The pan axis of a mast camera needs its hollow spindle. Heights are from the top of the upper bearing.

Two ball bearings, 17 × 26 × 5 mm, sit in a fixed deck: one from −5 to 0, the other from −24 to −19, with a spacer between their inner rings. Above them an acetal gear wheel, 22 mm bore and 6 wide, turns with the spindle between 4 and 10. At 15 lies the camera's base plate, with three 3.4 mm holes on a 30 mm circle. A rubber bush in its middle, 15.3 mm outside, reaches 1 mm below it.

The camera's leads come up through the middle from a slip ring, whose soft 13.3 mm sleeve must be gripped between −3 and 3. The slip ring's fixed body, 12.4 mm in diameter, stands inside the spindle up to −5 and must not rub.

The camera weighs 1 kg. The motor gives 0.65 N m at most. Somebody may push the camera with 80 N, 132 mm above the upper bearing's middle. The spindle must not lift out. Sixty a year.

The push sets the strength: 80 N × 132 mm = 10.6 N m at the upper bearing. A 17 mm spindle with a 13 mm bore has a section modulus of 317 mm³, so it sees 33 MPa. Aluminium 6061-T6 stands that easily and keeps the mast's top light.

All seats are turned in one set-up, so that gear and camera run true to the bearings. A 19.5 mm shoulder rests on the upper bearing's inner ring. Below the lower bearing a groove takes a retaining ring, which keeps the spindle from lifting out.

The wheel's seat is knurled, to bite into the acetal and carry the torque without a key. It measures 22.3 mm over its tips, 0.3 mm more than the wheel's bore. The acetal outgrows the aluminium by 22 mm × 0.000087 = 0.0019 mm a degree, so with only 0.05 mm the wheel would come loose 26 degrees above room temperature, which the sun can bring. With 0.3 mm, 0.2 mm is left even at 50 degrees above. A 38 mm flange, 5 thick, stops the wheel from above and has three M3 threads for the base plate.

The 13 mm bore grips the slip ring's soft sleeve and clears its fixed body by 0.3 mm all round. Its upper mouth has a 2.5 mm chamfer, so that the plate's bush has room and no sharp edge meets the leads.

The part in build123d (millimetres):

```python
"""Pan spindle. The top of the upper bearing lies at z = 153."""

import math
from build123d import *

SPINDLE_GROOVE = (16.2, (127.9, 129))
DECK_HIGH = 153
PAN_BEARING = (17, 26, 5)
PAN_GEAR_Z = 157
PAN_GEAR_W = 6
PLATE_Z = 168
SPINDLE_PCD = 30
UP = (0, 0, 1)
LEFT = (1, 0, 0)
REAR = (0, 1, 0)
HANGING = (Align.CENTER, Align.CENTER, Align.MAX)


def polar(r, angle):
    return r * math.cos(math.radians(angle)), r * math.sin(math.radians(angle))


def on(origin, z_dir=UP, x_dir=None):
    return Location(Plane(origin, x_dir=x_dir or (REAR if abs(Vector(z_dir).normalized().X) > 0.99 else Vector(LEFT) - Vector(z_dir).normalized() * Vector(z_dir).normalized().X),
                          z_dir=z_dir))


def circle_of(pcd, count, z, way=UP, start=0):
    return [on((*polar(pcd / 2, start + 360 * k / count), z), way) for k in range(count)]


def hole(d, depth):
    Cylinder(d / 2, depth, align=HANGING, mode=Mode.SUBTRACT)


def outline(points, plane=Plane.XY, inset=0):
    """A face through corners (u, v) or (u, v, radius), drawn in by inset."""
    corners = [Vector(*p[:2]) for p in points]
    if inset:
        hand = math.copysign(1, sum(a.cross(b).Z for a, b in zip(corners, corners[1:] + corners[:1])))
        inward = [Vector(UP).cross(b - a).normalized() * hand for a, b in zip(corners, corners[1:] + corners[:1])]
        corners = [c + (m + n) * (inset / (1 + m.dot(n))) for c, m, n in zip(corners, inward[-1:] + inward[:-1], inward)]
    face = Face(Wire.make_polygon(corners))
    for corner, p in zip(corners, points):
        if len(p) > 2 and p[2]:
            face = face.fillet_2d(p[2], [min(face.vertices(), key=lambda v: (Vector(v) - corner).length)])
    return plane.location * face


def chamfered(profile):
    """The corners (radius, z) of a turned section given as (diameter, z) or (diameter, z, chamfer)."""
    corners, out = [Vector(p[0] / 2, p[1]) for p in profile], []
    for before, here, after, p in zip(corners[-1:] + corners, corners, corners[1:] + corners[:1], profile):
        out += [here + (q - here).normalized() * p[2] for q in (before, after)] if len(p) > 2 else [here]
    return [(round(v.X, 4), round(v.Y, 4)) for v in out]


def grooved(outside, d, ends):
    return [(outside, ends[0]), (d, ends[0]), (d, ends[1]), (outside, ends[1])]


def turn(profile):
    revolve(outline(chamfered(profile), Plane.XZ), Axis.Z)


SPINDLE = [(13, 125.5), (17, 125.5, 0.4), *grooved(PAN_BEARING[0], *SPINDLE_GROOVE), (17, DECK_HIGH), (19.5, DECK_HIGH), (19.5, PAN_GEAR_Z), (22.3, PAN_GEAR_Z, 0.4),
           (22.3, PAN_GEAR_Z + PAN_GEAR_W), (38, PAN_GEAR_Z + PAN_GEAR_W), (38, PLATE_Z, 0.4), (13, PLATE_Z, 2.5)]  # knurled under the wheel, drawn over the knurl's tips

with BuildPart() as spindle:
    turn(SPINDLE)
    with Locations(*circle_of(SPINDLE_PCD, 3, PLATE_Z, UP, 60)):
        hole(3, PLATE_Z - PAN_GEAR_Z - PAN_GEAR_W)

result = spindle.part
```
